- Front post of a racing quadcopter: ties lower deck to roof, holds two headlights and shields the camera's lens.
- Datum: middle of its foot on the deck; x sideways, y up.
- Roof underside at y = 30 mm. One M2 screw comes down at x = 0 and reaches 4.5 mm below it.
- Two M2 screws come up through the deck at x = ±19.85 and reach 4.7 mm. All three lie 2.5 mm behind the front face.
- Headlights at (±19.7, 20.5): 16 mm body, M10 x 1 stem, with a 16 mm hexagon nut behind.
- Lens: 14 mm across at (0, 16.8). It ends 0.5 mm behind the front face.
- Room: 62 mm wide; the propellers' circles begin just beyond.
- Takes frontal knocks, some of them through the headlights; lands on damp grass.
- 3,000 a year.

Everything here faces forward, so I mill a flat 5 mm frame from 6061 and drill the screw holes from its edges. It is stiff, threads well and can be anodised against damp.

Three rings do the work. Each lamp sits in a recess 16.2 mm wide and 1.5 mm deep, with 3.5 mm of metal for its nut to clamp. The ring's outside is 19 mm, just more than the nut's corners. The lens has a 17 mm hole, so 1.5 mm of air surrounds it, and the frame meets a flat obstacle before the lens does.

Two legs, 4.7 mm wide, carry M2 threads 5.8 mm deep. The roof's screw enters a post above the lens, 7.1 mm wide at its narrowest, where 4.7 mm of thread remains before the hole. Bars of 1.8 mm close the frame above and below. The four windows between them have corners of 1.1 mm radius for a small cutter. The whole frame is 58.4 x 30 mm.

The part in CadQuery (millimetres):

```python
"""Nose frame. Three rings for the headlights and the lens, on two legs; the front is at +z."""

import cadquery as cq

BAY_H = 30
M2 = 2
M2_PITCH = 0.4
NOSE_T, NOSE_W, NOSE_LEG, NOSE_BAR, NOSE_POSTS = 5, 44.4, 4.7, 1.8, (2.2, 4.6)
LAMP_X, LAMP_RING_D, LAMP_SEAT_D, LAMP_SEAT_H, LAMP_HOLE_D = 19.7, 19, 16.2, 1.5, 10.2
LAMP_H = BAY_H - LAMP_RING_D / 2
LENS_H, LENS_RING_D, LENS_HOLE_D = 16.8, 20.4, 17
WINDOW_R = 1.1
NOSE_SCREW_X = (NOSE_W - NOSE_LEG) / 2
TAP_DEPTH = 5.8


def pair(x, y):
    return [(x, y), (-x, y)]


def nose_windows():
    """The four windows between the rings; their corners keep the cutter's radius."""
    cores = cq.Workplane("XY")
    for post, y0, y1, x1 in (
        (NOSE_POSTS[0], NOSE_BAR, LENS_H, NOSE_W / 2 - NOSE_LEG),
        (NOSE_POSTS[1], LAMP_H, BAY_H - NOSE_BAR, LAMP_X),
    ):
        cores = (
            cores.pushPoints(pair((post / 2 + x1) / 2, (y0 + y1) / 2))
            .rect(x1 - post / 2 - 2 * WINDOW_R, y1 - y0 - 2 * WINDOW_R)
            .extrude(-NOSE_T)
        )
    cores = (
        cores.moveTo(0, LENS_H)
        .circle(LENS_RING_D / 2 + WINDOW_R)
        .cutBlind(-NOSE_T)
        .pushPoints(pair(LAMP_X, LAMP_H))
        .circle(LAMP_RING_D / 2 + WINDOW_R)
        .cutBlind(-NOSE_T)
    )
    return cores.faces(">Z").wires().toPending().offset2D(WINDOW_R).extrude(NOSE_T, combine=False)


def nose_body():
    return (
        cq.Workplane("XY")
        .box(NOSE_W, LAMP_H, NOSE_T, centered=(True, False, False))
        .moveTo(0, LAMP_H)
        .slot2D(2 * LAMP_X + LAMP_RING_D, LAMP_RING_D)
        .extrude(NOSE_T)
        .edges("|Z")
        .filter(lambda e: 1 < e.Center().y < LAMP_H - 1 and abs(e.Center().x) > LAMP_X + 1)
        .fillet(2.2)
        .faces("<Y")
        .edges("|Z")
        .fillet(1)
    )


screws = cq.Workplane("XZ").pushPoints(pair(NOSE_SCREW_X, NOSE_T / 2))
threads = screws.circle(M2 / 2).extrude(-TAP_DEPTH, combine=False)
tap_holes = (
    cq.Workplane("XZ")
    .pushPoints(pair(NOSE_SCREW_X, NOSE_T / 2))
    .circle((M2 - M2_PITCH) / 2)
    .extrude(-(TAP_DEPTH + 3 * M2_PITCH))
)
top_hole = (
    cq.Workplane("XZ", origin=(0, BAY_H, 0))
    .moveTo(0, NOSE_T / 2)
    .circle(M2 / 2)
    .extrude(BAY_H - LENS_H)
)

result = (
    nose_body()
    .cut(nose_windows())
    .faces(">Z")
    .workplane(origin=(0, 0, NOSE_T))
    .pushPoints([(0, LENS_H)])
    .hole(LENS_HOLE_D)
    .pushPoints(pair(LAMP_X, LAMP_H))
    .cboreHole(LAMP_HOLE_D, LAMP_SEAT_D, LAMP_SEAT_H)
    .cut(threads)
    .cut(tap_holes)
    .cut(top_hole)
)
```
